- Lower half of the housing round a drone's motor mount and speed controller; it keeps snow out and carries no thrust.
- Datum: the motor's axis and the arm's axis. The arm arrives from -x; z is up.
- Upper half: meets this one at z = 0, 125 mm across. Its four screw bosses end at z = 14 mm, at 51 mm radius (60°, 145°, 215° and 300°), for 2.9 x 9.5 tapping screws driven from below.
- Arm and mount: 40 mm across and round as far as x = -46 mm, to be enclosed from x = -84 mm. Beyond x = -46 mm the mount is a flat tongue from z = 4 to 10 mm.
- Cover: metal disc, 112 x 1.5 mm, top at z = -21.5 mm, with screws at 52 mm radius (0°, 120° and 240°). The one at 0° is an M3 that goes on into the mount, whose underside is at z = 4 mm; the other two are 2.9 x 9.5 tapping screws.
- The controller, 66 x 34 x 15 mm with 3 mm sockets, stands on the cover, lengthwise along x with its middle at x = 7 mm, and comes out with it.
- -40 °C, sun and snow.
- 600 a year.

At 600 a year a mould pays, and it forms the screw posts and the neck in one shot. ASA stands sunlight. The drum's walls are 2 mm and the neck is thinner at its mouth. Posts and wells have 1° of draft and the holes for the cover's screws 0.6°.

An 89 mm opening in the floor lets the controller through. Round it a 113 mm recess takes the cover, leaving a ledge for its screws.

Four towers rise from the floor to z = 14 mm and meet the upper half's bosses. Each is hollow from below and closed by 2 mm at the top, so a 9.5 mm screw can join the halves from underneath.

The cover's post at 0° runs up to the mount, so its long screw clamps solid material. The other two are 9 mm high with pilots. The half neck has a 40.3 mm bore round the arm. Radii of 0.6 mm at the feet of the posts and 1 mm between floor and wall ease the corners.

The model, in FreeCAD:

```python
"""Pod base."""

import FreeCAD as App
import Part
from FreeCAD import Vector
import math

PILOT = 2.3
WALL = 2
TUBE_D = 40
MOUNT_SHOULDER = -46
PLATFORM = (4, 10)
POD = [(58.5, -25), (60.5, -20), (61.9, -13), (62.3, -7), (62.5, 0)]
POD_HATCH = 89
DRAFT = 1
PIN_DRAFT = 0.6
ROOT_FILLET = 0.6
NECK_BORE, NECK_BLEND, FLOOR_FILLET = TUBE_D + 0.3, 2, WALL / 2
TOWERS, TOWER_R, TOWER_TOP, TOWER_D, TOWER_WELL, BOSS_D = [60, 145, 215, 300], 51, 14, 10.6, 7.4, 6
NECK = [(-84, 21.6, 21.6, 21.6), (-75, 22.4, 21.9, 22), (-66, 25.5, 22.5, 23), (-57, 31.5, 23.2, 24.5), (-48, 36, 23.4, 25)]  # x, half width, below, above
NECK_ROOM = [(-73, 19, 19, 19), (-66, 23.3, 19.4, 21), (-57, 29.2, 19.4, 22.5), (-48, 33.8, 19.4, 23)]
COVER_D, COVER_T, COVER_Z, COVER_SCREW_R = 112, 1.5, -23, 52
POD_FLOOR = COVER_Z + COVER_T
X, Y, Z = Vector(1, 0, 0), Vector(0, 1, 0), Vector(0, 0, 1)


def polar(r, angle):
    return r * math.cos(math.radians(angle)), r * math.sin(math.radians(angle))


def inset(edge, wall):
    """A smooth open outline in the XZ plane, moved one wall to its left."""
    points = []
    for k in range(25):
        tangent = edge.tangentAt(k / 24)
        points.append(edge.valueAt(k / 24) + Vector(-tangent.z, 0, tangent.x) * wall)
    curve = Part.BSplineCurve()
    curve.interpolate(Points=points, InitialTangent=edge.tangentAt(0), FinalTangent=edge.tangentAt(1))
    return curve.toShape()


def lathe(edge, top=30):
    """The solid between an open outline and the axis, carried straight up to the height top."""
    a, b = edge.valueAt(edge.FirstParameter), edge.valueAt(edge.LastParameter)
    corners = Part.makePolygon([b, Vector(b.x, 0, top), Vector(0, 0, top), Vector(0, 0, a.z), a])
    return Part.Face(Part.Wire([edge] + corners.Edges)).revolve(Vector(0, 0, 0), Z, 360)


def egg(x, half, low, high, mid):
    """A section across X that is widest at the height mid."""
    turns = [math.radians(270 + 22.5 * k) for k in range(16)]
    points = [Vector(x, half * math.cos(t), mid + (high - mid if math.sin(t) > 0 else mid - low) * math.sin(t)) for t in turns]
    curve = Part.BSplineCurve()
    curve.interpolate(Points=points, PeriodicFlag=True, Parameters=[float(k) for k in range(17)])
    return Part.Wire([curve.toShape()])


def pod_side():
    curve = Part.BezierCurve()
    curve.setPoles([Vector(x, 0, z) for x, z in POD])
    return curve.toShape()


def neck(rows):
    return Part.makeLoft([egg(x, half, -below, above, 0) for x, half, below, above in rows], True, False, False, 8)


def pod_form():
    """The outside of the pod's base, with half the neck round the arm."""
    form = lathe(pod_side()).fuse(neck(NECK))
    form = form.common(Part.makeBox(200, 200, 100, Vector(-100, -100, -100)))
    # the edges where the neck meets the drum
    blend = [e for e in form.Edges if e.BoundBox.XMin > -70 and e.BoundBox.XMax < -40]
    form = form.makeFillet(NECK_BLEND, blend)
    end = Part.makeBox(20, 100, 100, Vector(-20, -50, -50))
    end.rotate(Vector(0, 0, 0), Y, -DRAFT)
    end.translate(Vector(NECK[0][0] + 0.1, 0, 0))
    return form.cut(end)


def pod_shell():
    floor = POD_FLOOR + WALL
    room = lathe(inset(pod_side(), WALL)).common(Part.makeBox(200, 200, 100, Vector(-100, -100, floor)))
    room = room.makeFillet(FLOOR_FILLET, [e for e in room.Edges if e.BoundBox.ZMax < floor + 0.1])
    bore = Part.makeCylinder(NECK_BORE / 2, 50, Vector(MOUNT_SHOULDER + 0.5 - 50, 0, 0), X)
    return pod_form().cut(room).cut(neck(NECK_ROOM)).cut(bore)


def drafted(points, d, start, end, draft=DRAFT):
    """Round posts that narrow from the height start to the height end."""
    height = end - start
    top = d / 2 - height * math.tan(math.radians(draft))
    return [Part.makeCone(d / 2, top, height, Vector(x, y, start)) for x, y in points]


TOWERS_AT = [polar(TOWER_R, a) for a in TOWERS]
COVER_SCREWS = [polar(COVER_SCREW_R, 120 * k) for k in range(3)]  # the first is long, and goes on into the motor mount


def pod_wells():
    """What is sunk into the base from below: the cover's seat, the wells of four screws and the holes of three."""
    wells = drafted([(0, 0)], COVER_D + 1, POD[0][1] - 1, POD_FLOOR)
    wells += drafted(TOWERS_AT, TOWER_WELL, POD_FLOOR, TOWER_TOP - WALL)
    wells += drafted(TOWERS_AT, 3.3, TOWER_TOP - WALL, TOWER_TOP)
    wells += drafted(COVER_SCREWS[:1], 3.8, POD_FLOOR, PLATFORM[0], PIN_DRAFT)
    wells += drafted(COVER_SCREWS[1:], PILOT + 0.1, POD_FLOOR, POD_FLOOR + 9, PIN_DRAFT)
    return wells


base = pod_shell().cut(Part.makeCylinder(POD_HATCH / 2, 80, Vector(0, 0, -40)))
posts = drafted(TOWERS_AT, TOWER_D, POD_FLOOR, TOWER_TOP)
posts += drafted(COVER_SCREWS[:1], BOSS_D + 1.6, POD_FLOOR, PLATFORM[0])
posts += drafted(COVER_SCREWS[1:], BOSS_D + 0.4, POD_FLOOR, POD_FLOOR + 9)
base = base.multiFuse(posts)
roots = [e for e in base.Edges if abs(e.CenterOfMass.z - POD_FLOOR - WALL) < 0.01 and isinstance(e.Curve, Part.Circle) and e.Curve.Radius < TOWER_D]
base = base.makeFillet(ROOT_FILLET, roots)
for well in pod_wells():
    base = base.cut(well)

result = base
Part.show(result)
```
